- Job: hold the three M5 screws of a door hinge behind thin steel sheet (0.4 mm). The back can't be reached once the cabinet is foamed.
- Datum: the middle screw. The others are 35 mm to each side. Screws reach 9 mm behind the sheet.
- One design serves four places, two behind the front face and two under the roof.
- Front places: 4 mm refrigerant pipes run along the screw line, their near sides 12 mm below and 14 mm above it. Another crosses 58 mm outboard of the datum. The side panel's flange begins 45 mm outboard and can be welded to.
- Roof places: the side wall is 14 mm from the screw line. On the left, the rim of a rubber cable grommet begins 56.5 mm in front of the datum.
- Worst load: a loaded door pulls each front screw with about 325 N.
- Painted with the shell; surrounded by foam afterwards.
- Quantity: 240,000 a year.

Sheet of 0.4 mm can't hold a thread, so the thread has to be in a plate behind it. I use mild steel, DC01, because it welds to the shell.

It is 5 mm thick. That gives M5 six turns of thread, ample for 325 N, and the screws still pass right through. A nut or thread insert on thinner sheet would be one more piece at each of three holes.

The pipes leave 26 mm across the screw line; 20 mm fits with at least 2 mm to spare on each side. At 112 mm long, the plate ends 2 mm short of the crossing pipe and still laps the side flange by 11 mm, where it is welded. Under the roof it ends 0.5 mm short of the grommet's rim, which is soft. It is symmetrical, so it fits all four places. The outline is blanked; the three holes are drilled and tapped. Left open, they would let in paint and foam, which clog the threads, and their backs can't be reached afterwards. So silicone plugs fill them from outside, to 9 mm behind the sheet, from before painting until the foam has set. Silicone stands the paint's oven, and foam doesn't stick to it. That makes 12 plugs a cabinet, which can be used again, and the foaming jig needs hollows for their heads.

The model, in CadQuery:

```python
"""Hinge backing."""

import cadquery as cq

HINGE_PITCH = 35
HINGE_BACKING = (112, 20, 5)

BACKING_HOLES = [(k * HINGE_PITCH, 0) for k in (-1, 0, 1)]  # tapped M5; plugged from before painting until the foam has set
d = 5

result = (
    cq.Workplane("XY")
    .box(*HINGE_BACKING, centered=(True, True, False))
    .faces(">Z")
    .workplane(origin=(0, 0, HINGE_BACKING[2]))
    .pushPoints(BACKING_HOLES)
    .hole(d)
)
```
